The blade of a folding knife turns on this shaft, which also ties the handle together. From the shaft's head seat inward it passes 1.7 mm of cover with a 5.2 mm hole, a 1.5 mm steel plate bored 5.0 mm, the 3.6 mm blade space (blade bored 5.0 mm) and a second 1.5 mm plate. That plate's 5.0 mm hole has a flat 2.2 mm from the axis. An M3 screw comes from the far side; its head seats 9.5 mm from the shaft's head seat, and it is 5 mm long under the head.

The shaft's head lies in a pocket 6.8 mm across and 1 mm deep, in plain view, and the shaft must not turn when the screw is driven. The worst side load from the blade is 1.4 kN. The knife gets wet, and 50,000 are made each year.

A close running fit, a blind thread and a visible head make this a turned part in stainless 420, hardened and then ground. The journal is 4.98 mm, 0.02 mm under its holes. A 4.7 mm relief under the head lets the grinding wheel run out, and it lies in the cover, where nothing bears.

The shaft is 8.5 mm long and ends 0.2 mm past the second plate, 1 mm short of the screw's seat. The screw can therefore pull the stack tight before it touches the end. It enters 4 mm; the M3 thread is 5.5 mm deep and the drilled hole 7 mm, which leaves room for the tap.

A flat 2.1 mm from the axis, over the last 2 mm, keys the shaft in the second plate, so the domed 6.5 mm head needs no socket. At the weakest section, 1.4 kN in double shear gives 1,400 / (2 × 11.7) = 60 N/mm².

The model, in CadQuery:

```python
"""Pivot barrel."""

import math

import cadquery as cq

HEAD_D = 6.5
HEAD_DOME = 0.7
HEAD_RIM = 0.9
BORE = 5
FIT = 0.02
BARREL_L = 8.5
FLAT_AT = 2.1
FLAT_L = 2
RELIEF_D, RELIEF_W, CHAMFER = 4.7, 0.7, 0.2
M3 = 3
M3_PITCH = 0.5
TAP_L = 5.5
DRILL_L = 7


def button_head(d, rim, dome):
    """A round head with a spherical top, standing on z = 0."""
    r = ((d / 2) ** 2 + dome**2) / (2 * dome)
    half = math.asin(d / 2 / r) / 2
    mid = (r * math.sin(half), rim + dome - r * (1 - math.cos(half)))
    return (
        cq.Workplane("XZ")
        .lineTo(d / 2, 0)
        .lineTo(d / 2, rim)
        .threePointArc(mid, (0, rim + dome))
        .close()
        .revolve(360, (0, 0, 0), (0, 1, 0))
    )


barrel = button_head(HEAD_D, HEAD_RIM, HEAD_DOME)
for d, start in (RELIEF_D, 0), (BORE - FIT, RELIEF_W):
    barrel = barrel.union(
        cq.Workplane("XY").workplane(offset=-start).circle(d / 2).extrude(start - BARREL_L)
    )
barrel = barrel.faces("<Z").edges().chamfer(CHAMFER)
barrel = barrel.cut(
    cq.Workplane("XY", origin=(FLAT_AT, 0, -BARREL_L))
    .box(BORE, BORE, FLAT_L, centered=(False, True, False))
)

result = (
    barrel
    .faces("<Z").workplane(origin=(0, 0, -BARREL_L))
    .hole(M3, TAP_L)
    .faces("<Z").workplane(origin=(0, 0, -BARREL_L))
    .hole(M3 - M3_PITCH, DRILL_L)
)
```
